A jib boom is built from a trolley track and a second member above it, and this is the second member. Lengths run outwards from the boom's root flange, to which it is welded.

- Track below: 80 mm wide, its top 25 mm under this member.
- Three pairs of flat straps, 100 mm long, join the two. They lie against the track's sides, centred at 904, 1,759 and 2,613 mm. This member ends with the last pair.
- A stay's foot plate, 152 × 64 mm, is welded on top at 2,177 mm. The stay pulls with 27 kN, nearly level, towards the root.
- Boom bending loads this member along its length with up to 70 kN.
- A 63 mm rubber buffer strikes either side with 7 kN at 97 mm, 65 mm above the track's top.
- The outer end is capped. Water from washing and painting must not stay inside.
- 120 a year.

The straps must lie flat on the track and on this member at once, so it has to be 80 mm wide. An 80 × 80 × 4 square tube gives that width. It also puts the buffer, 65 mm above the track, in the middle of its side.

The section is about 1,175 mm², so 70 kN along it makes 60 MPa. S355 leaves a wide margin for the welds at the straps and under the stay. The stay's foot plate reaches close to both side walls, which carry the pull better than the middle of a thin top wall.

It is stock tube, sawn square at 2,663 mm, where the last straps end. With both ends welded shut it would trap water, so a 6 mm hole in the underside, 200 mm from the root, drains it.

CAD program (CadQuery, mm):

```python
"""Top tube, drawn standing on its root end: Z runs outwards along the boom, and the underside faces -Y."""

import cadquery as cq

KINGPIN_D = 102
ROOT_T = 16
ROOT_R = KINGPIN_D / 2 + 2 * ROOT_T
TOP_TUBE, TOP_TUBE_END = 80, 2746
TOP_TUBE_WALL = 4
TOP_TUBE_R = 8
VENT_AT, VENT_D = 200, 6  # drains the top tube


def square_bar(side, r, length):
    return cq.Workplane("XY").rect(side, side).extrude(length).edges("|Z").fillet(r)


def square_tube(side, wall, r, length):
    return square_bar(side, r, length).cut(square_bar(side - 2 * wall, r - wall, length))


tube = square_tube(TOP_TUBE, TOP_TUBE_WALL, TOP_TUBE_R, TOP_TUBE_END - ROOT_R)
vent = (
    cq.Workplane("XZ", origin=(0, -TOP_TUBE / 2, VENT_AT))
    .circle(VENT_D / 2)
    .extrude(-TOP_TUBE_WALL)
)

result = tube.cut(vent)
```
